- Carries one axis of a drone's camera gimbal, and lets the wires through its middle.
- Datum: the boss face of the link that the shaft turns with.
- Link: a 3.5 mm hole, 2.3 mm deep, open at its far end.
- Two ball bearings of 4 mm bore stand in the other link. Their inner rings reach from the boss face to 7.6 mm behind it.
- A wave washer, 4.1 × 5.4 mm, follows, 0.4 mm high when fitted. The shaft must hold it there, so that it preloads the bearings with 4 N.
- Stay within 9.0 mm behind the boss face; the wires bend there.
- Wires: bundles of 0.8, 0.5 and 0.5 mm side by side, twisted by up to 110°.
- Load in flight: 55 g at 27.7 m/s², 1.5 N.
- Three axes per aircraft: 180,000 a year.

With only 1.5 N plus the 4 N preload to carry in flight, size follows from the wires and bearings. The bundles need 1.8 mm side by side, so the bore is 2.4 mm. I turn the shaft from 303 stainless bar, which cuts freely.

The journal is 3.995 mm, a sliding fit, so that assembly never pushes through the balls. It is 8.0 mm long: 7.6 mm of bearings plus 0.4 mm of washer. A head of 5.4 × 0.5 mm holds the washer and ends 8.5 mm behind the boss.

The front end steps down to 3.53 mm, for a press fit in the 3.5 mm hole. The step stops on the boss face and so sets the preload without a gauge.

Both mouths of the bore are chamfered to spare the wires: 0.3 mm at the head, but 0.15 mm at the pressed end, where the wall is only 0.57 mm. Whether pressing narrows the bore there must be measured.

The model, in CadQuery:

```python
"""Gimbal shaft. It slides through both bearings and is pressed into the link up to its shoulder.

The link's boss face, on which the shoulder stops, lies at z = -0.7 (-NOSE_HIGH); +z points into the link's hole.
"""

import cadquery as cq

WALL = 1.3  # the usual one of mouldings and die castings
CUP_FLOOR = 6.4
GIMBAL_BEARING = (4.0, 7.0, 2.5, 8.2, 0.6)  # MF74: bore, outside, width, flange, its thickness
NOSE_HIGH, SHAFT_IN, SHAFT_BORE, SHAFT_HEAD = 0.7, 1.6, 2.4, (5.4, 0.5)
SHAFT_MOUTHS = (0.3, 0.15)  # chamfers of the bore, at the head and at the pressed end
STUB_D = 3.5
STUB_FIT = 0.03
WAVE_WASHER = (4.1, 5.4, 0.4)  # bore, outside, fitted height; 0.7 high when free, it preloads the pair with 4 N

BEARING_FIT = -0.005
FLOOR_BACK = CUP_FLOOR + WALL
WASHER_SEAT = FLOOR_BACK + GIMBAL_BEARING[4]
SHAFT_NECK = WASHER_SEAT + WAVE_WASHER[2]

r, stub, (d, high), bore = (GIMBAL_BEARING[0] + BEARING_FIT) / 2, (STUB_D + STUB_FIT) / 2, SHAFT_HEAD, SHAFT_BORE / 2
back, (wide, narrow) = -SHAFT_NECK - high, SHAFT_MOUTHS
outside = [(d / 2, back), (d / 2, -SHAFT_NECK), (r, -SHAFT_NECK), (r, -NOSE_HIGH), (stub, -NOSE_HIGH), (stub, SHAFT_IN - 0.3), (stub - 0.15, SHAFT_IN)]
shaft = (
    cq.Workplane("XZ")
    .polyline([*outside, (bore + narrow, SHAFT_IN), (bore, SHAFT_IN - narrow), (bore, back + wide), (bore + wide, back)])
    .close()
    .revolve(360, (0, 0, 0), (0, 1, 0))
)

result = shaft
```
